- Covers the ring-shaped opening where a turning hub leaves a machine's front panel, beside a patient's knee.
- Hub: steel, 40 mm diameter. Measured from the panel's face, 27 mm of it is free before a 64 mm flange begins.
- Panel: a 42.5 mm hole, surrounded by a 0.3 mm film with a 44.5 mm hole.
- The hub turns up to 95 degrees each way at 15 degrees a second and must not rub on panel or film.
- No gap between 8 and 25 mm may open toward the panel.
- It carries no load except a passing hand, and gets wiped with disinfectant.
- 150 a year.

Hub and panel leave a ring of 1.25 mm that would take in dirt and cleaning fluid. A sleeve fixed to the hub hides it and turns with it, so nothing has to seal or slide.

It is turned from acetal rod, which stands wiping and wouldn't scratch the panel if it ever touched. The bore is 39.9 mm, 0.1 mm under the hub, so the collar holds by its own grip without screw or glue. At 16.5 mm long it has enough length to sit straight.

The outside is 47 mm, so it overlaps the panel's hole by 2.25 mm all round. It passes neither the panel's hole nor the hub's flange, so it is pressed on before the hub goes into the machine, up to a slotted 9 mm spacer held against the flange. Once the hub is in, the collar's end stands 1.5 mm off the panel, which is 1.2 mm off the film: clear of rubbing and far below 8 mm. The 9 mm groove left at the flange is only 3.5 mm deep, and both its sides turn together, so it can't pinch.

All edges have 0.8 mm chamfers. Those in the bore lead it onto the hub from either end.

The part in CadQuery (millimetres):

```python
"""Collar, about the hub's axis. z points away from the panel, whose face lies at z = -8."""

import cadquery as cq

HUB_NECK = 40
ARM_OUT = 8  # z = 0 stands this far off the panel's face
COLLAR_ENDS, COLLAR_EDGE = (1.5 - ARM_OUT, 18 - ARM_OUT), 0.8
COLLAR_OUTER, COLLAR_INNER = 47, HUB_NECK - 0.1

collar = (
    cq.Workplane("XY", origin=(0, 0, COLLAR_ENDS[0]))
    .circle(COLLAR_OUTER / 2)
    .circle(COLLAR_INNER / 2)
    .extrude(COLLAR_ENDS[1] - COLLAR_ENDS[0])
    .edges("%CIRCLE")
    .chamfer(COLLAR_EDGE)
)

result = collar
```
